Please design the holder body of a floating tapping chuck, 1,500 a year. Positions count from the gauge line, plus toward the tap.

Outside: CAT50 taper and flange; 25.8 mm slots with floors 37.7 and 35.5 from the axis; data chip 10 x 4.6; 1-8 UNC stud, 26.2 pilot, 25 kN; 70 neck to +35. A sleeve of 50.5 bore covers the nose, its rear edge moving between +35.5 and +58. A circlip on the spindle comes back to +64.

Inside, a spindle floats 9 each way: 39.98 journal, rear shoulder at +43; 29.98 stem, its end nut reaching −25.5. Three lines of three 6 mm balls, radius 15.5, pitch 7.5, centred at +18, roll 4.5 each way under 150 N m. Their 32.7 cage has a spring seated at −7. An 8 x 60 M6 shoulder screw has its head's underside at +24.5.

Fit a 40 x 46 x 4 lip seal and an M5 breather. Coolant surrounds it.

The taper, guides and ball tracks need hard ground faces on a tough core, so I turn the body from 20MnCr5, case-harden it and grind it.

The guide bores are 40 and 30. The step between guide and cage room lies at +34, so the spindle's shoulder meets it after exactly 9. The three tracks are 6.25 across for 6 mm balls and 29 long. They open into the guide in front and into a 38 mm relief behind, so a form wheel can run out.

The screw's floor is at −35.5. Its drilling and the stud's, both flat-bottomed, stop 4.1 apart, so no coolant comes through from the stud. The stud has 34 of thread: 25,000 / (π × 25.4 × 34 / 2) = 18 MPa.

The breather sits in a pocket 4.6 deep in the 35.5 slot, below the machine's key, and its hole opens on the cage. Slot corners have 0.75 radii against quench cracks.

CAD program (CadQuery, mm):

```python
"""Body."""

from math import cos, radians, tan
import cadquery as cq

EDGE = 0.3
CHAMFER = 1
ROOT_R = 0.5
MILLED_R = 0.75  # roots of the drive slots, against quench cracks
RELIEF_W, RELIEF_DEPTH = 3, 0.5  # run-out for the grinding wheel
GAUGE_D, TAPER, TAPER_L = 69.85, 7 / 24, 101.6
FLANGE_D, FLANGE_BACK_Z, FLANGE_FRONT_Z = 98.4, 3.2, 19.1
VEE_Z, VEE_W, VEE_ANGLE, VEE_ROOT_D, VEE_ROOT_W = 11.1, 7, 60, 91.25, 3.75
SLOT_W, NEAR_FLOOR, FAR_FLOOR = 25.8, 37.7, 35.5
CHIP_D, CHIP_DEPTH = 10, 4.6  # pocket for a DIN 69873 data chip
NECK_D, NECK_Z = 69.85, 35
NOSE_D = 50
NOSE_Z = 63.5
STUD_D = 25.4
STUD_DEPTH = 42
STUD_CORE_D, STUD_CORE_DEPTH = 22.225, 47  # 7/8 inch tap drill
PILOT_D, PILOT_DEPTH = 26.2, 8
FLOAT = 9  # each way
GUIDE_D = 40
STEM_D = 30
JOURNAL_Z, FLOOR_Z = 43, -35.5
GUIDE_FLOOR_Z = JOURNAL_Z - FLOAT
WIPER_D = 46
WIPER_W = 4
VENT_M, VENT_PITCH, VENT_DEPTH = 5, 0.8, 7  # breather and grease hole in the far drive slot
BALL_D, ROWS, PER_ROW, BALL_PITCH, BALL_CIRCLE_R = 6, 3, 3, 7.5, 15.5
TRACK_D, CONTACT_ANGLE = 6.25, 40
TRACK_OFFSET = (TRACK_D - BALL_D) / 2 * cos(radians(CONTACT_ANGLE))
CAGE_ROOM_D = 33
CAGE_L = 24
CAGE_SPRING_L = 13
DRIVE_Z = JOURNAL_Z - CAGE_SPRING_L - CAGE_L / 2
CAGE_FLOOR_Z = DRIVE_Z - CAGE_L / 2 - CAGE_SPRING_L
BALL_STEPS = [(k - (PER_ROW - 1) / 2) * BALL_PITCH for k in range(PER_ROW)]
ROLL = FLOAT / 2
TRACK_END_Z = DRIVE_Z - (BALL_STEPS[-1] + ROLL + 1)
TRACK_RELIEF_D = 38
SCREW_M = 6
SCREW_PITCH = 1
TAP_DEPTH = 13
DRILL_DEPTH = 15


def slope(degrees):
    return tan(radians(degrees))


def taper_r(z):
    return (GAUGE_D + TAPER * z) / 2


def rims(part, *places):
    """The round edges at the given (diameter, z)."""
    return part.edges("%CIRCLE").filter(
        lambda e: any(abs(2 * e.radius() - d) + (e.arcCenter() - cq.Vector(0, 0, z)).Length < 0.01
                      for d, z in places))


VEE_FOOT_R = FLANGE_D / 2 - (VEE_W - VEE_ROOT_W) / 2 / slope(VEE_ANGLE / 2)

# taper, flange, neck and nose
body = (
    cq.Workplane("XZ")
    .polyline([(0, -TAPER_L), (taper_r(-TAPER_L), -TAPER_L), (GAUGE_D / 2, 0), (GAUGE_D / 2, FLANGE_BACK_Z),
               (FLANGE_D / 2, FLANGE_BACK_Z), (FLANGE_D / 2, FLANGE_FRONT_Z), (NECK_D / 2, FLANGE_FRONT_Z),
               (NECK_D / 2, NECK_Z), (NOSE_D / 2, NECK_Z), (NOSE_D / 2, NOSE_Z), (0, NOSE_Z)])
    .close()
    .revolve(360, (0, 0, 0), (0, 1, 0))
)
body = rims(body, (2 * taper_r(-TAPER_L), -TAPER_L), (NECK_D, NECK_Z)).chamfer(CHAMFER)
body = rims(body, (FLANGE_D, FLANGE_BACK_Z), (FLANGE_D, FLANGE_FRONT_Z), (NOSE_D, NOSE_Z)).chamfer(EDGE)
body = rims(body, (NOSE_D, NECK_Z), (NECK_D, FLANGE_FRONT_Z), (GAUGE_D, FLANGE_BACK_Z)).fillet(ROOT_R)

# gripper groove, and the reliefs of guide, tracks and stem bore
half = [(VEE_ROOT_D / 2, VEE_ROOT_W / 2), (VEE_FOOT_R, VEE_ROOT_W / 2), (FLANGE_D / 2, VEE_W / 2)]
body = body.cut(
    cq.Workplane("XZ", origin=(0, 0, VEE_Z))
    .polyline([(r, -z) for r, z in half] + half[::-1])
    .close()
    .revolve(360, (0, 0, 0), (0, 1, 0))
)
for r, z, width in ((GUIDE_D / 2 + RELIEF_DEPTH, GUIDE_FLOOR_Z, RELIEF_W),
                    (STEM_D / 2 + RELIEF_DEPTH, FLOOR_Z, RELIEF_W),
                    (TRACK_RELIEF_D / 2, CAGE_FLOOR_Z, TRACK_END_Z - CAGE_FLOOR_Z)):
    body = body.cut(cq.Workplane("XY", origin=(0, 0, z)).circle(r).extrude(width))

# wiper seat, guide, cage room and stem bore, each with its lead-in
for d, mouth, floor, lead in ((WIPER_D, NOSE_Z, NOSE_Z - WIPER_W, EDGE),
                              (GUIDE_D, NOSE_Z - WIPER_W, GUIDE_FLOOR_Z, EDGE),
                              (CAGE_ROOM_D, GUIDE_FLOOR_Z, TRACK_END_Z, CHAMFER),
                              (STEM_D, CAGE_FLOOR_Z, FLOOR_Z, EDGE)):
    body = body.cut(
        cq.Workplane("XZ")
        .polyline([(0, floor), (d / 2, floor), (d / 2, mouth - lead), (d / 2 + lead, mouth), (0, mouth)])
        .close()
        .revolve(360, (0, 0, 0), (0, 1, 0))
    )

# ball tracks, and the thread of the shoulder screw
body = body.cut(
    cq.Workplane("XY", origin=(0, 0, TRACK_END_Z))
    .polarArray(BALL_CIRCLE_R - TRACK_OFFSET, 0, 360, ROWS)
    .circle(TRACK_D / 2)
    .extrude(GUIDE_FLOOR_Z - TRACK_END_Z)
)
body = (
    body.copyWorkplane(cq.Workplane("XY", origin=(0, 0, FLOOR_Z)))
    .pushPoints([(0, 0)]).hole(SCREW_M, TAP_DEPTH)
    .pushPoints([(0, 0)]).hole(SCREW_M - SCREW_PITCH, DRILL_DEPTH)
)

# seat of the pull stud
body = (
    body.copyWorkplane(cq.Workplane("YX", origin=(0, 0, -TAPER_L)))
    .pushPoints([(0, 0)]).cskHole(PILOT_D, PILOT_D + 2 * CHAMFER, 60, PILOT_DEPTH)
    .pushPoints([(0, 0)]).hole(STUD_D, STUD_DEPTH)
    .pushPoints([(0, 0)]).hole(STUD_CORE_D, STUD_CORE_DEPTH)
)

# drive slots, chip pocket, and the breather's pocket opposite
body = body.cut(
    cq.Workplane("XY")
    .pushPoints([(0, -NEAR_FLOOR - SLOT_W / 2), (0, FAR_FLOOR + SLOT_W / 2)])
    .rect(SLOT_W, SLOT_W)
    .extrude(NECK_Z)
    .edges("|Z")
    .fillet(MILLED_R)
)
body = (
    body.copyWorkplane(cq.Workplane("XZ", origin=(0, -NEAR_FLOOR, VEE_Z)))
    .pushPoints([(0, 0)]).hole(CHIP_D, CHIP_DEPTH)
)
body = (
    body.copyWorkplane(cq.Workplane("ZX", origin=(0, FAR_FLOOR, VEE_Z)))
    .pushPoints([(0, 0)]).cboreHole(VENT_M, CHIP_D, CHIP_DEPTH, CHIP_DEPTH + VENT_DEPTH)
    .pushPoints([(0, 0)]).hole(VENT_M - VENT_PITCH, FAR_FLOOR)
)

result = body
```
